Leads leave a vacuum pump through a 22 mm duct, closed by a flat plate that is screwed down metal to metal. Something has to seal that joint.
- Groove in the plate, round the duct: Ø25 inside, Ø32 outside, 1.875 mm deep. The face opposite is flat, finely milled aluminium.
- Pressure: rough vacuum with oil mist inside, air outside.
- Temperature: up to 90 °C during a bake.
- The joint is static, and opened only for service.
- Needed: 300 a year, plus spares.

A static face joint with a ready groove calls for a standard O-ring. A 2.5 mm cord in a depth of 1.875 mm is squeezed by 25%, enough to seal against vacuum, and the metal faces stop it there.

The cord's section is 4.9 mm² and the groove's is 3.5 x 1.875 = 6.6 mm². The rubber fills three quarters, which leaves room for it to swell and to grow with heat.

Air pushes the ring inward, so I match its inside diameter to the groove's inner wall, 25 mm. It then lies against the wall that has to support it and doesn't shift at pump-down.

FKM stands mineral oil and 90 °C, and gives off little gas. A 25 x 2.5 ring is a catalogue size, so no mould has to be made.

The model, in build123d:

```python
"""Plate seal."""

from collections import namedtuple
from build123d import *

Bearing = namedtuple("Bearing", "bore inner outer outside width ball")  # radii of both rings, width and ball diameter
Seal = namedtuple("Seal", "radius cord")  # an FKM O-ring: inside radius and cord
CUP_R = 65
BARREL_R = 97.5
STUB_R = 22
SPACER_IN = 91
UPPER, LOWER = Bearing(12.5, 16, 20, 23.5, 12, 6.35), Bearing(8.5, 11.4, 14.6, 17.5, 10, 4.76)  # 6005 and 6003
DAMPER_CORD = 1.5
SEALS = {"Inlet seal": Seal(81.25, 5.3), "Casing seal": Seal(BARREL_R, 3), "Stack ring": Seal(SPACER_IN + 1, 2.5),
         "Cup seal": Seal(CUP_R, 3), "Stub seal": Seal(STUB_R, 3), "Foreline seal": Seal(21, 5),
         "Plate seal": Seal(12.5, 2.5), "Socket seal": Seal(9, 2),
         "Upper damper": Seal(UPPER.outside, DAMPER_CORD), "Lower damper": Seal(LOWER.outside, DAMPER_CORD)}
name = "Plate seal"

radius, cord = SEALS[name]
with BuildPart() as seal:
    Torus(radius + cord / 2, cord / 2)

result = seal.part
```
